Finger and thumb turn a small laboratory valve by this part, which also shows from a distance whether the valve is open. It crosses the valve's 12.7 mm round PTFE head through a 6 H7 hole on the centreline and must stay centred there without sliding out. A stuck valve may need 0.68 N·m, sometimes pushed at one end only. It lives in acid fumes but doesn't touch the fluid, must swing within a 50 mm circle, and 5,000 are made a year.

The worst case is a push at one end. At 43.2 mm long, the bar needs 31.5 N there for 0.68 N·m, acting 15.25 mm out from the head. On a 6.09 mm rod that gives 22 MPa. PTFE would yield at 10 to 15 MPa; PVDF stands about 50 and bears the fumes.

The bar is turned from rod to one plain diameter, 0.09 mm over the nominal hole, so the press fit alone keeps it centred, with no pin or glue. That grip fades as the PTFE creeps, so a hard pull along an old bar may shift it. Both ends taper at 14° per side over 3 mm, down to 4.6 mm. That leads either end into the hole, and a 0.5 mm radius takes the edge off for the fingers.

CAD program (OpenSCAD, mm):

```openscad
// Handle bar.

$fn = 96;

BAR_L = 43.2;
BAR_HOLE_D = 6;
BAR_GRIP = 0.09;  // the plain bar's interference in the head's hole, which is reamed H7
TIP_L = 3;
TIP_ANGLE = 14;
TIP_FILLET = 0.5;

function rise(length, angle) = length * tan(angle);

BAR_D = BAR_HOLE_D + BAR_GRIP;
TIP_D = BAR_D - 2 * rise(TIP_L, TIP_ANGLE);

end = BAR_L / 2;
ARC_STEPS = 16;

// Half of the bar's profile, from the middle to the rounded tip
module half_profile() {
    arc_x = TIP_D / 2 - TIP_FILLET * tan((90 - TIP_ANGLE) / 2);
    arc_y = end - TIP_FILLET;
    polygon(concat(
        [[0, 0], [BAR_D / 2, 0], [BAR_D / 2, end - TIP_L]],
        [for (i = [0 : ARC_STEPS])
            let (a = TIP_ANGLE + (90 - TIP_ANGLE) * i / ARC_STEPS)
            [arc_x + TIP_FILLET * cos(a), arc_y + TIP_FILLET * sin(a)]],
        [[0, end]]
    ));
}

module bar() {
    rotate_extrude()
        union() {
            half_profile();
            mirror([0, 1]) half_profile();
        }
}

bar();
```
